Above a robot's battery, one removable carrier holds the small electrical units. Coordinates start at its middle, x lengthwise.

- It stands on four rubber mounts with M6 threads at (±172, ±116), 20 above the battery.
- Four drivers, 110 × 66, centred at (-70, -86), (-70, 8), (100, 24) and (100, 93). Each has two M4 screws, at (49, 25) and (-49, -25) from its centre.
- Contactor at (-60, 90), M4 at (29, 18) and (-29, -18) from it.
- Fuse block, M4 at (-192, 102) and (-152, 30).
- Distribution block, M4 at (-178, 16) and (-154, -102).
- Circuit board 10 above the carrier's underside, M3 at (21, -107), (151, -107), (21, -17) and (151, -17).
- Load 2.3 kg, with shocks of 5 g. Heat about 20 W.
- It lifts out through a hatch of 820 × 384, and a cover lies 87 above its underside.
- Nobody can reach under it to hold a nut. 60 a year.

With no access from below, the units' screws need their threads in the tray. I use 5052 sheet of 3.04 mm, which gives an M4 thread about four turns and spreads the 20 W. Fourteen M4 holes are drilled and tapped in a jig. The board stands on four pressed-in standoffs in 4.2 mm holes.

The tray is 410 × 270 mm, just enough for the units and the mounts. As a flat sheet it would bow about 1.4 mm between the mounts under 5 g. Folding up both long edges by 26 mm makes it some forty times stiffer and costs two bends. The inside radius is 4 mm, which leaves 256 mm of flat width for the drivers.

Laser cutting and the brake suit 60 a year, since neither needs a tool of its own. The short ends stay open.

The model, in build123d:

```python
"""Tray."""

from dataclasses import dataclass
from functools import cache
from math import radians, tan
from build123d import *

PITCH = {3: 0.5, 4: 0.7, 5: 0.8, 6: 1, 8: 1.25, 10: 1.5, 12: 1.75, 16: 2}
TAP_DRILL = {3: 2.5, 4: 3.3, 5: 4.2, 6: 5, 8: 6.8, 10: 8.5, 12: 10.2, 16: 14}
CLEARANCE = {3: 3.4, 4: 4.5, 5: 5.5, 6: 6.6, 8: 9, 10: 11, 12: 13.5, 16: 17.5}
SUNK_HEAD = 2.24  # ISO 10642, in diameters
SIDES = (-1, 1)


@dataclass
class Holes:
    """Equal holes, each running down the -z of its place. kind: through, sunk (countersunk for a screw d), flat (bottomed), pointed (as drilled), tapped (through) or blind (tapped)."""

    places: list
    d: float
    depth: float
    kind: str = "through"
    reamed: bool = False

    @property
    def drill_depth(self):
        return self.depth + 3 * PITCH[self.d] if self.kind == "blind" else self.depth


def spots(points, z):
    return [Pos(x, y, z) for x, y in points]


def quad(x, y):
    return [(a * x, b * y) for a in SIDES for b in SIDES]


FLOOR_TOP = 120
BEARER = (30, 420, 20)
BATTERY, MOUNT_H, TRAY_L, TRAY_T, TRAY_R = (380, 270, 200), 20, 410, 3.04, 4
BATTERY_Z = FLOOR_TOP + BEARER[2]
TRAY_Z = BATTERY_Z + BATTERY[2] + MOUNT_H
TRAY_SECTION = [(-135, 26), (-135, 0), (135, 0), (135, 26)]
TRAY_MOUNTS = quad(172, 116)
PAD, PAD_X, COOLED = (76, 256, 7.94), 274, ("Traction driver", "Converter", "Radio")
UNITS = {  # length, width, height, and where each stands, with its turn
    "Traction driver": ((130, 76, 45), [(-PAD_X, -60, 270), (PAD_X, 60, 90)]),
    "Flipper driver": ((110, 66, 34), [(-70, -86, 0), (-70, 8, 0), (100, 24, 0), (100, 93, 0)]),
    "Converter": ((110, 66, 36), [(-PAD_X, 70, 270)]),
    "Radio": ((110, 66, 30), [(PAD_X, -70, 90)]),
    "Contactor": ((70, 52, 46), [(-60, 90, 0)]),
    "Fuse": ((84, 56, 32), [(-172, 66, 90)]),
    "Distribution block": ((130, 40, 30), [(-166, -43, 90)]),
}
BOARD_AT = (86, -62)
BOARD_POINTS = quad(65, 45)


def unit_points(size):
    return [(s * (size[0] / 2 - 6), s * (size[1] / 2 - 8)) for s in SIDES]


def unit_seats(unit):
    return [Pos(x, y, FLOOR_TOP + PAD[2] if unit in COOLED else TRAY_Z + TRAY_T) * Rot(0, 0, turn) for x, y, turn in UNITS[unit][1]]


def unit_feet(units):
    return [seat * p for unit in units for seat in unit_seats(unit) for p in spots(unit_points(UNITS[unit][0]), 0)]


ON_TRAY = [unit for unit in UNITS if unit not in COOLED]
TRAY_TAPS = Holes([Pos(0, 0, -TRAY_Z) * p for p in unit_feet(ON_TRAY)], 4, TRAY_T, "tapped")
TRAY_STANDOFFS = Holes(spots([(BOARD_AT[0] + x, BOARD_AT[1] + y) for x, y in BOARD_POINTS], TRAY_T), 4.2, TRAY_T)


def chamfered(rows):
    """(radius, z) points of a section, its chamfers cut."""
    points = []
    for k, (d, z, *size) in enumerate(rows):
        here = Vector(d / 2, z)
        for other in (rows[k - 1], rows[(k + 1) % len(rows)]) if size else ():
            corner = here + (Vector(other[0] / 2, other[1]) - here).normalized() * size[0]
            points.append((corner.X, corner.Y))
        if not size:
            points.append((d / 2, z))
    return points


def shape_of(points, plane=Plane.XY):
    with BuildSketch(plane) as sketch:
        with BuildLine():
            Polyline(*points, close=True)
        make_face()
    return sketch.sketch


def section(rows):
    return shape_of(chamfered(rows), Plane.XZ)


@cache
def cutter(d, depth, kind):
    """The room that one hole takes."""
    rows = [(0, 1), (d, 1), (d, -depth), (0, -depth)]
    if kind == "pointed":
        rows[-1] = (0, -depth - d / 2 / tan(radians(59)))
    if kind == "sunk":
        head, clear = SUNK_HEAD * d + 0.1, CLEARANCE[d]
        rows[1:3] = [(head, 1), (head, 0), (clear, (clear - head) / 2), (clear, -depth)]
    if kind == "blind":
        core, end = TAP_DRILL[d], -depth - 3 * PITCH[d]
        rows[-1:] = [(core, -depth), (core, end), (0, end - core / 2 / tan(radians(59)))]
    return Solid.revolve(section(rows).face(), 360, Axis.Z)


def drill(*sets):
    for holes in sets:
        add([place * cutter(holes.d, holes.depth, holes.kind) for place in holes.places], mode=Mode.SUBTRACT)


def folded(points, thickness, radius):
    """Section of a bent sheet in XZ, from the corners of its outside."""
    with BuildSketch(Plane.XZ) as sketch:
        with BuildLine():
            FilletPolyline(*points, radius=radius + thickness)
            offset(amount=thickness, side=Side.LEFT)
        make_face()
    return sketch.sketch


with BuildPart() as tray:
    extrude(Rot(0, 0, 90) * folded(TRAY_SECTION, TRAY_T, TRAY_R), amount=TRAY_L / 2, both=True)
    drill(TRAY_TAPS, TRAY_STANDOFFS, Holes(spots(TRAY_MOUNTS, TRAY_T), CLEARANCE[6], TRAY_T))

result = tray.part
```
